- Carries and turns one end wheel of a tracked robot, driven by a chain inside the hull.
- Datum: inner face of the hull's side wall, outward positive, in mm.
- Wheel hub, bore 20, 6 × 6 × 45 key: +40 to +103. A washer closes its outer end.
- Seal sleeve, bore 20: −2 to +40.
- Ball bearing 6004 (20 × 42 × 12): −14 to −2.
- Sprocket, bore 20, 6 × 6 × 32 key, with its own set screw: −69 to −37.
- Flange bearing, bore 20, with its own set screw: −110 to −86.
- Hub, sleeve and bearing ring must be held endwise as one stack.
- Loads: 80 N m peak torque, 610 N wheel load at +70, 600 N sideways at the ground 153 mm below the axle, 2.1 kN chain pull at −65.
- Wet and gritty outside the seal.
- 80 a year.

Everything on this shaft has a 20 mm bore, so one collar does the locating. It is 25 mm across and fills the 23 mm between sprocket and bearing. An M8 thread in the outer end takes a screw that clamps hub, sleeve and inner ring against it.

The axle is turned from C45 and ground on both sides of the collar. The inner ring turns relative to the load, so its 12 mm seat is 20.01 mm for a tight fit. The rest is 19.96 mm, so the other parts slide on.

Both keyseats are 6 wide and 3.5 deep. They are the weakest sections. Taken as a 16.5 mm round, the one under the sprocket sees 91 MPa from 80 N m of twist and about 210 MPa from bending, with the sideways load included. Combined, that is about 265 MPa, under the roughly 305 at which normalised C45 of this thickness yields. The axle is 212.5 mm long and stops 0.5 mm inside the hub's end, so the washer presses on the hub.

The model, in CadQuery:

```python
"""Drive axle. The end screw clamps washer, hub, sleeve and the bearing's inner ring against the collar; the sprocket stands against its other face.

z = 0 is the axle's outer end, 102.5 mm outside the inner face of the hull's side wall, and z points outward.
The _Y values, WHEEL_OUT, AXLE_END and AXLE_COLLAR count from the robot's middle, where that face is SIDE_Y."""

from math import radians, tan
import cadquery as cq

RIM_W = 66
TRACK_Y = 272
AXLE_D = 20
SIDE_Y = 202
WALL_Y = 116
BEARING_L = 24
TIGHT_JOURNAL = 0.01
SLEEVE_D = 25
HOUSING_T = 14
KEY_W, KEY_DEPTH, HUB_KEY_L, SPROCKET_KEY_L = 6, 3.5, 45, 32  # DIN 6885 keys
SPROCKET_L = 32
SPROCKET_Y = 133
WHEEL_OUT = TRACK_Y + RIM_W / 2
AXLE_END, AXLE_COLLAR = WHEEL_OUT - 0.5, (SPROCKET_Y + SPROCKET_L, SIDE_Y - HOUSING_T)
AXLE_L = AXLE_END - (WALL_Y - BEARING_L)
AXLE_KEYS = {"Hub key": (30, HUB_KEY_L), "Sprocket key": (AXLE_END - SPROCKET_Y - SPROCKET_L / 2 + 1, SPROCKET_KEY_L)}  # middle, from the axle's outer end, and length
PITCHES = {3: 0.5, 4: 0.7, 5: 0.8, 6: 1, 8: 1.25, 10: 1.5}


def turned(points):
    """A turned piece about z, from the (radius, z) points of its half section."""
    return cq.Workplane("XZ").polyline(points).close().revolve(360, (0, 0), (0, 1))


def tap(d, depth):
    """Blind threads, with the core hole three pitches deeper and the drill's point."""
    core, reach = d - PITCHES[d], depth + 3 * PITCHES[d]
    return turned([
        (0, 0),
        (d / 2, 0),
        (d / 2, -depth),
        (core / 2, -depth),
        (core / 2, -reach),
        (0, -reach - core / 2 / tan(radians(59))),
    ])


collar, outer = AXLE_COLLAR[1] - AXLE_COLLAR[0], AXLE_END - AXLE_COLLAR[1]
shaft_r, journal_r, edge = (AXLE_D - 0.04) / 2, (AXLE_D + TIGHT_JOURNAL) / 2, 1

axle = turned([
    (0, -AXLE_L),
    (shaft_r - edge, -AXLE_L),
    (shaft_r, -AXLE_L + edge),
    (shaft_r, -outer - collar),
    (SLEEVE_D / 2, -outer - collar),
    (SLEEVE_D / 2, -outer),
    (journal_r, -outer),
    (journal_r, -outer + 12),
    (shaft_r, -outer + 12),
    (shaft_r, -edge),
    (shaft_r - edge, 0),
    (0, 0),
]).cut(tap(8, 20))

for middle, length in AXLE_KEYS.values():
    keyway = (
        cq.Workplane("YZ", origin=(AXLE_D / 2 - KEY_DEPTH, 0, -middle))
        .slot2D(length, KEY_W, 90)
        .extrude(KEY_W)
    )
    axle = axle.cut(keyway)

result = axle
```
